Please design the shell that covers one ear in a pair of safety ear muffs. It has to block noise, so the finished shell may not leak.

Datum: centre of the rim's plane, y up, z away from the head.

- Seal plate: 100 × 84 mm oval edge against the rim. Its lip, 96.5 × 80.5 mm outside and 4.8 mm tall, snaps in tightly, with a 0.2 mm bead at z 2.1 to 3.
- Slider: a 9 mm split ball, centred at y 2.2, z 34, that closes to pass an 8 mm hole. The slider's flat face is 6.7 mm beyond the centre. The cup turns fully and rocks 15° fore and aft.
- Socket cap, fitted from inside: 9.3 mm spigot, 12.3 mm flange, seated at z 29.45.
- Foam liner, 83 × 67 × 10 mm, in the back.

Load: 24 N through the ball, plus knocks. Undercuts over 0.25 mm need a moving core. 600,000 a year.

ABS is tough, and welds to a cap of the same plastic. The cup is injection moulded in a two-plate mould parted on the flat rim, with a 2 mm wall.

The shell is an oval dome, fuller below the middle. On its back a boss 13 mm across ends at z 39, 1.7 mm short of the slider, which gives 17° of rock before they touch.

The ball sits in a 9.1 mm socket behind an 8 mm throat. Formed from one side, that throat would be a deep undercut. Instead a pin on the core forms the socket from inside and meets the cavity in the throat, so no moving core is needed. The cap then closes the hole. Outside the throat, the mouth flares to 10.8 mm to clear the tilting neck.

Inside the rim, a land 0.15 mm tighter than the plate's lip seals it. The groove for the bead is 0.25 mm deep and strips off the core.

CAD program (FreeCAD, mm):

```python
"""Cup."""

import math
import FreeCAD as App
import Part
from FreeCAD import Vector

BALL_D = 9
BALL_DEPTH = 5
SOCKET_D, SOCKET_WALL, SOCKET_DRAFT = BALL_D + 0.1, 1.6, 0.1
THROAT_D, THROAT_Z, MOUTH_D = 8, 2.7, 10.8  # the lip that keeps the ball in
CUP_H = 100
CUP_W, CUP_WALL = 84, 2
CUP_GUIDES = [  # control rows of the shell: top y, top z, bottom y, bottom z, half width
    (CUP_H / 2, 0, -CUP_H / 2, 0, CUP_W / 2),
    (49.5, 7, -49, 13, 41.5),
    (49.5, 23, -51.5, 23.5, 39),
    (49.5, 13, -42, 47.5, 41),
    (22, 30.5, -17.5, 38.5, 13),
    (5.5, 34.5, -1.5, 36, 3),
]
BOSS_D, BOSS_Y, BOSS_END, BOSS_BLEND, BOSS_R = 13, 2.2, 39, 1, 0.5
RIM_WALL, RIM_H, RIM_GROOVE = 1.9, 5, 0.25
BALL_Z = BOSS_END - BALL_DEPTH


def oval_loft(height, width, *levels):
    """A drafted oval through levels of (z, grow)."""
    ovals = [
        Part.Wire(
            Part.Ellipse(
                Vector(0, height / 2 + grow, z), Vector(-width / 2 - grow, 0, z), Vector(0, 0, z)
            ).toShape()
        )
        for z, grow in levels
    ]
    return Part.makeLoft(ovals, True, True)


# holds only the seam where the boss or the socket meets the dome
BOSS_SEAM = App.BoundBox(-8, BOSS_Y - 8, BALL_Z - 4, 8, BOSS_Y + 8, BOSS_END - 0.5)


def blend_seam(shape):
    """Round the seam between the dome and the boss or the socket."""
    return shape.makeFillet(BOSS_BLEND, [e for e in shape.Edges if BOSS_SEAM.isInside(e.BoundBox)])


def turned(profile):
    """Revolve a profile, drawn in YZ around the ball's centre, and set it in the boss."""
    solid = Part.Face(profile).revolve(Vector(0, 0, 0), Vector(0, 0, 1), 360)
    return solid.translated(Vector(0, BOSS_Y, BALL_Z))


def cup_row(t):
    """Top, bottom and side of the shell at t, from 0 on the rim to 1 under the boss."""
    n = len(CUP_GUIDES) - 1
    weights = [math.comb(n, i) * t**i * (1 - t) ** (n - i) for i in range(n + 1)]
    top_y, top_z, low_y, low_z, half = (sum(w * v for w, v in zip(weights, column)) for column in zip(*CUP_GUIDES))
    return Vector(0, top_y, top_z), Vector(0, low_y, low_z), Vector(half, 0, (top_z + low_z) / 2)


def cup_dome(inset=0, rows=14):
    """Ovals lofted between the guides, so far inside the outer face."""
    across = Vector(1, 0, 0), Vector(-1, 0, 0), Vector(0, -1, 0)
    ovals = []
    for t in (k / rows for k in range(rows + 1)):
        top, low, side = (
            p + a.cross(q - p).normalize() * inset for p, q, a in zip(cup_row(t), cup_row(t + 0.001), across)
        )
        center = (top + low) * 0.5
        ovals.append(Part.Wire(Part.Ellipse(top, center - Vector(side.x, 0, 0), center).toShape()))
    return Part.makeLoft(ovals, True, False, False, 8)


def cup_body():
    """The outside of the cup: dome, boss and the flared mouth of the socket."""
    boss = Part.makeCone(BOSS_D / 2 + 0.2, BOSS_D / 2, BALL_D, Vector(0, BOSS_Y, BOSS_END - BALL_D))
    mouth = Part.makeCone(
        THROAT_D / 2, MOUTH_D / 2, BALL_DEPTH - THROAT_Z, Vector(0, BOSS_Y, BALL_Z + THROAT_Z)
    )
    body = blend_seam(cup_dome().fuse(boss))
    end = max(body.Faces, key=lambda f: f.CenterOfMass.z)
    return body.makeFillet(BOSS_R, end.Edges).cut(mouth)


def rim_levels(bead, fit, height):
    """Lead-in, land and groove inside the cup's rim, or the plate's lip and bead that fill them."""
    return [(z, out + fit - RIM_WALL) for z, out in ((0, bead), (0.6, 0), (1.8, 0), (2.1, bead), (3, bead), (height, -0.1 - 2 * fit))]


def cup_room():
    """The hollow of the cup, with the rim's groove and the socket, which is cored from inside up to its lip."""
    radius, outer = SOCKET_D / 2, SOCKET_D / 2 + SOCKET_WALL
    socket = turned(
        Part.makePolygon(
            [
                Vector(0, 0, -radius),
                Vector(0, outer, -radius),
                Vector(0, outer + 2 * SOCKET_DRAFT, BALL_DEPTH),
                Vector(0, 0, BALL_DEPTH),
                Vector(0, 0, -radius),
            ]
        )
    )
    seat = math.acos(THROAT_D / SOCKET_D)
    equator = Vector(0, radius, 0)
    lip = Vector(0, THROAT_D / 2, radius * math.sin(seat))
    arc = Part.Arc(equator, Vector(0, radius * math.cos(seat / 2), radius * math.sin(seat / 2)), lip).toShape()
    sides = Part.makePolygon(
        [
            lip,
            Vector(0, THROAT_D / 2, THROAT_Z),
            Vector(0, 0, THROAT_Z),
            Vector(0, 0, -radius),
            Vector(0, radius + SOCKET_DRAFT, -radius),
            equator,
        ]
    )
    core = turned(Part.Wire([arc] + sides.Edges))
    rim = oval_loft(CUP_H, CUP_W, (-0.5, RIM_GROOVE - RIM_WALL), *rim_levels(RIM_GROOVE, 0, RIM_H))
    return blend_seam(cup_dome(CUP_WALL).fuse(rim).cut(socket)).fuse(core)


result = cup_body().cut(cup_room())
Part.show(result)
```
